A hydraulic breaker's working cell, 120 mm square, needs a holder that ties it to the robot's tool flange; this part is one of the holder's two sides. Lengths are from the flange's face, offsets from the chisel's axis. The cell's front block has four M16 holes in each side, at 518 and 564 mm, 40 mm either side of the axis. Their mouths are bored 17 mm for fit bolts that must carry the load without slip. Shims fill 1 mm between cell and side. Hoses join the cell at 246 and 346 mm, on one edge. The chisel's 20 mm retaining pin slides out sideways at 636 mm and must stay free. The chisel's tip, at 1,146 mm, may be pushed sideways with 13.5 kN, in the plane of this part, under constant hammering. Output is 240 a year.

Hammering works bolts loose in clearance holes, so the four main holes are reamed to 17 mm after welding, in the front block's jig. About the bolts' middle, 13.5 kN × 0.605 m makes 8.2 kN m. Eight bolts 46 mm from that middle take about 22 kN each, plus 2 kN direct, or 94 MPa on the 15 mm plate.

The plate is S355, laser-cut, about 208 mm deep at the flange. There 13.5 × 1.146 = 15.5 kN m over two plates gives 72 MPa, and the section weakened by the hose slot sees about 80, so the thickness serves the bolts and the hammering more than the bending.

It ends at 614 mm, 12 mm short of the retaining pin, so the chisel is changed without taking the breaker apart. One more hole, 17.5 mm, lies 150 mm from the flange and 70 mm off the axis, where an M16 bolt passes just beside the cell and draws both sides onto it. A slot of 124 × 30 mm lies beside the hose ports.

CAD program (build123d, mm):

```python
"""Casing side.

x runs toward the chisel's tip. The flange's face lies at x = 394 and the chisel's axis at y = 70, with the hoses toward -y.
"""

import math
from typing import NamedTuple
from build123d import *

class Eye(NamedTuple):
    """A round end of a plate: the outline runs round this circle."""
    x: float
    y: float
    r: float


CLEAR = {3: 3.4, 5: 5.5, 6: 6.6, 8: 9, 10: 11, 12: 13.5, 16: 17.5}  # clearance holes
TOOL_AXIS = 70
FLANGE_AT = 379
FLANGE_T = 15
CASING_T = 15
CASING_END = 1008
SIDE_BOLTS = (912, 958)
SIDE_BOLT_OFF = 40
CROSS_BOLT = (544, 0)
PORT_AT = 690
FIT_BOLT = (17, 25, 45)


def polar(r, angle, about=(0, 0)):
    return (about[0] + r * math.cos(math.radians(angle)), about[1] + r * math.sin(math.radians(angle)))


def heading(a, b):
    return math.degrees(math.atan2(b[1] - a[1], b[0] - a[0]))


def run(points, closed=True):
    """Lines and arcs, anticlockwise, through corners (x, y), rounded corners (x, y, radius) and Eyes."""
    reach = [p.r if isinstance(p, Eye) else 0 for p in points]
    count, lines = len(points), []
    for k in range(count if closed else count - 1):
        a, b, ra, rb = points[k], points[(k + 1) % count], reach[k], reach[(k + 1) % count]
        way = heading(a, b) - math.degrees(math.asin((rb - ra) / math.dist(a[:2], b[:2])))
        lines.append([polar(ra, way - 90, a), polar(rb, way - 90, b), way])
    arcs = {}
    for k in range(0 if closed else 1, len(lines)):
        p, before, after = points[k], lines[k - 1], lines[k]
        turn = (after[2] - before[2]) % 360
        if reach[k]:
            arcs[k] = polar(p.r, before[2] - 90 + turn / 2, p)
        elif len(p) > 2 and p[2]:
            turn -= 360 * (turn > 180)
            side, back = math.copysign(90, turn), p[2] * math.tan(math.radians(abs(turn) / 2))
            before[1], after[0] = polar(-back, before[2], p), polar(back, after[2], p)
            arcs[k] = polar(p[2], before[2] - side + turn / 2, polar(p[2], before[2] + side, before[1]))
    edges = []
    for k, (a, b, _) in enumerate(lines):
        if k in arcs:
            edges.append(Edge.make_three_point_arc(lines[k - 1][1], arcs[k], a))
        if math.dist(a, b) > 1e-6:
            edges.append(Edge.make_line(a, b))
    return Wire(edges)


def shape(points):
    """The face inside an outline."""
    face = Face(run(points))
    return face if face.normal_at().Z > 0 else -face


def slot(a, b, width):
    return [Eye(*a, width / 2), Eye(*b, width / 2)]


def plate(outline, thickness, holes=(), windows=()):
    """A flat plate from z = 0 up; holes: (diameter, centres); windows: outlines."""
    with BuildPart() as part:
        with BuildSketch():
            if isinstance(outline, list):
                add(shape(outline))
            else:
                Circle(outline / 2)
            for d, centres in holes:
                with Locations(*centres):
                    Circle(d / 2, mode=Mode.SUBTRACT)
            for window in windows:
                add(shape(window), mode=Mode.SUBTRACT)
        extrude(amount=thickness)
    return part.part


def rod(d, start, way, length):
    return Solid.make_cylinder(d / 2, length, Plane(origin=start, z_dir=way))


UP = (0, 0, 1)
CASING_HOLES = [(u, TOOL_AXIS + k * SIDE_BOLT_OFF) for u in SIDE_BOLTS for k in (-1, 1)]


def casing_plate():
    top = FLANGE_AT + FLANGE_T
    outline = [(top, TOOL_AXIS - 110), (780, TOOL_AXIS - 122, 200), (CASING_END, TOOL_AXIS - 98, 25), (CASING_END, TOOL_AXIS + 94, 25), (top, TOOL_AXIS + 98)]
    window = slot((PORT_AT - 47, -18), (PORT_AT + 47, -18), 30)
    return plate(outline, CASING_T, [(CLEAR[16], [CROSS_BOLT])], [window])


adds = [casing_plate()]
cuts = [rod(FIT_BOLT[0], (*at, 0), UP, CASING_T) for at in CASING_HOLES]

with BuildPart() as part:
    add(list(adds))
    if cuts:
        add(list(cuts), mode=Mode.SUBTRACT)

result = part.part
```
